A delivery robot's wheel turns round a fixed axle that is held at its inboard end only. The motor sits inside the wheel. Datum: the tyre's middle, x outboard, z up, in mm.

- Bearings: 20 × 42 × 12 at x −28 to −16, and 17 × 35 × 10 at x 20 to 30. A wave washer, 0.8 when pressed, sits inboard of the smaller one.
- Hub seal: a 20 × 30 × 5 lip seal at x −34 to −29. It turns with the wheel, and its lip runs on the axle.
- Motor stator: bore 20, x −7 to 12, with a slot below for a 5 × 5 × 14 key centred at x 3. Peak torque 18 N m.
- Holder: x −68 to −46, a half bore of 20 above and a flat clamp face at z −8.
- The leads enter between stator and inboard bearing. They end in a plug with an 8.9 spigot, 8 long, at x −70.
- Sill shock: 1,000 N upward at the tyre's middle.
- Wet floors.
- 200 a year.

The holder's edge is 46 mm from the load, so the shock bends the axle there with 46 N m. A 20 mm bar with a 9 mm bore and the clamp's flat has a section modulus of about 660 mm³, which gives 70 MPa. 42CrMo4 leaves ample reserve for harder blows.

It is turned from both ends. A 26 mm collar from x −16 to −7 is the shoulder for the inboard bearing on one side and the stator on the other. The leads' 7 mm hole goes through this collar, where the section is thickest. The bore stops there, so the outboard part stays solid under the keyway.

The key carries 18 N m at a 10 mm radius, 1,800 N. On 3 mm of depth and 9 mm of straight length that is 67 MPa in the axle. The 2 mm that stand out into the stator bear more, 100 MPa, and a steel key takes that. The 17 mm seat starts at x 19.2, which leaves the washer its 0.8 mm. The flat and the keyway are milled after turning.

Blackening is not enough for wet floors: the bare length between the holder and the hub seal would rust, and rust wears the seal's lip. The finish is therefore 25 µm of chemical nickel all over, since a layer of 10 µm still has pores that let wet steel rust. To make room for it, all outside diameters are turned 0.05 mm smaller, and the bores and the keyway are cut 0.05 mm larger. The seats alone won't do, as the inboard bearing slides on over the whole length from x −70. The lengths need no room: the nickel on the two bearing shoulders takes 0.05 mm from the wave washer's gap, and the washer gives that much. The lip's track, x −34 to −29, is ground without feed before the nickel goes on, since the spiral left by turning can lead water past the lip. The model below is the axle before the nickel.

CAD program (CadQuery, mm):

```python
"""Axle."""

import cadquery as cq

# Drawn before its 25 µm of chemical nickel; the seal lip's track, x -34 to -29, is ground without feed first
NICKEL_ROOM = 0.05  # on every diameter and on the keyway
AXLE_D, AXLE_END, AXLE_FLAT, AXLE_BORE, COLLAR = 20 - NICKEL_ROOM, -70, 8, 9 + NICKEL_ROOM, (-16, -7)
COLLAR_D, SEAT_D = 26 - NICKEL_ROOM, 17 - NICKEL_ROOM
RIM_FLOOR = 20
AXLE_SHOULDER = RIM_FLOOR - 0.8
FORK_LEG = -40


def turned(profile):
    """Revolves a closed profile of (diameter, position) about the x axis."""
    points = [(s, d / 2) for d, s in profile]
    return cq.Workplane("XY").polyline(points).close().revolve(360, (0, 0, 0), (1, 0, 0))


axle = turned([(AXLE_BORE, AXLE_END), (AXLE_D - 1, AXLE_END), (AXLE_D, AXLE_END + 0.5), (AXLE_D, COLLAR[0]), (COLLAR_D, COLLAR[0]), (COLLAR_D, COLLAR[1]), (AXLE_D, COLLAR[1]),
               (AXLE_D, AXLE_SHOULDER - 0.3), (AXLE_D - 0.6, AXLE_SHOULDER), (SEAT_D, AXLE_SHOULDER), (SEAT_D, RIM_FLOOR + 9.5), (SEAT_D - 1, RIM_FLOOR + 10), (0, RIM_FLOOR + 10),
               (0, COLLAR[1] + 1.6), (AXLE_BORE, COLLAR[1])])
flat = cq.Workplane("XY", origin=(AXLE_END, -12, -12)).box(FORK_LEG - 4 - AXLE_END, 24, 12 - AXLE_FLAT, centered=False)
leads = cq.Workplane("XY").center(sum(COLLAR) / 2, 0).circle((7 + NICKEL_ROOM) / 2).extrude(14)  # the leads' way out
keyway = cq.Workplane("XY", origin=(3, 0, -7)).slot2D(14 + NICKEL_ROOM, 5 + NICKEL_ROOM).extrude(-4)  # DIN 6885 keyway

result = axle.cut(flat).cut(leads).cut(keyway)
```
